A 3.5 m aluminium dust cover sags a few millimetres between its ends, and the saddle running under it at 1 m/s has to lift it gently as it passes. Design the piece that does this, one under each of the cover's two ribs; 300 a year. A rib is 10 mm wide, anodised, and its underside lies 9.5 above the saddle's deck when the cover is straight. The deck is 15.5 thick aluminium with M4 threads 100 apart under the rib; screw pockets in the deck leave about 200 mm of length free. The load is at most half the cover's weight, 26 N. It runs dry, in cardboard dust.

A dry rub against anodised aluminium at 1 m/s calls for a plastic that slides without grease, so the pad is acetal, milled from strip. It is 150 long and 16 wide, which covers the 10 mm rib with room for misalignment. At 26 N over some 146 × 10 mm the pressure is only 0.02 MPa.

Its height of 9 mm leaves 0.5 under a straight cover, so it touches only where the cover sags. A 2 mm ramp runs all round the top, because the pad meets the sagging rib from both directions.

The two M4 button heads sit in counterbores 5.5 deep, 3.3 mm below the sliding face. The pad can wear about 1 mm before the cover's edges touch the saddle, so the heads stay clear of the rib.

CAD program (FreeCAD, mm):

```python
"""Glide pad."""

import FreeCAD as App
import Part
from FreeCAD import Vector

CLEARANCE = {3: 3.4, 4: 4.5, 5: 5.5, 6: 6.6, 8: 9}
COUNTERBORE = {4: 8, 5: 9.5, 6: 11, 8: 14}

PAD_L, PAD_W, PAD_H, PAD_R, PAD_RAMP, PAD_SCREWS = 150, 16, 9, 5, 2, (-50, 50)  # one under each rib carries the cover where it sags

pad = Part.makeBox(PAD_L, PAD_W, PAD_H, Vector(-PAD_L / 2, -PAD_W / 2, 0))
upright = [e for e in pad.Edges if abs(e.CenterOfMass.z - PAD_H / 2) < 0.01]
pad = pad.makeFillet(PAD_R, upright)
rim = [e for e in pad.Edges if e.CenterOfMass.z > PAD_H - 0.01]
pad = pad.makeChamfer(PAD_RAMP, rim)

size, sink = 4, 5.5
for x in PAD_SCREWS:
    hole = Part.makeCylinder(CLEARANCE[size] / 2, PAD_H + 2, Vector(x, 0, -1))
    counterbore = Part.makeCylinder(COUNTERBORE[size] / 2, sink + 1, Vector(x, 0, PAD_H - sink))
    pad = pad.cut(hole).cut(counterbore)

result = pad
Part.show(result)
```
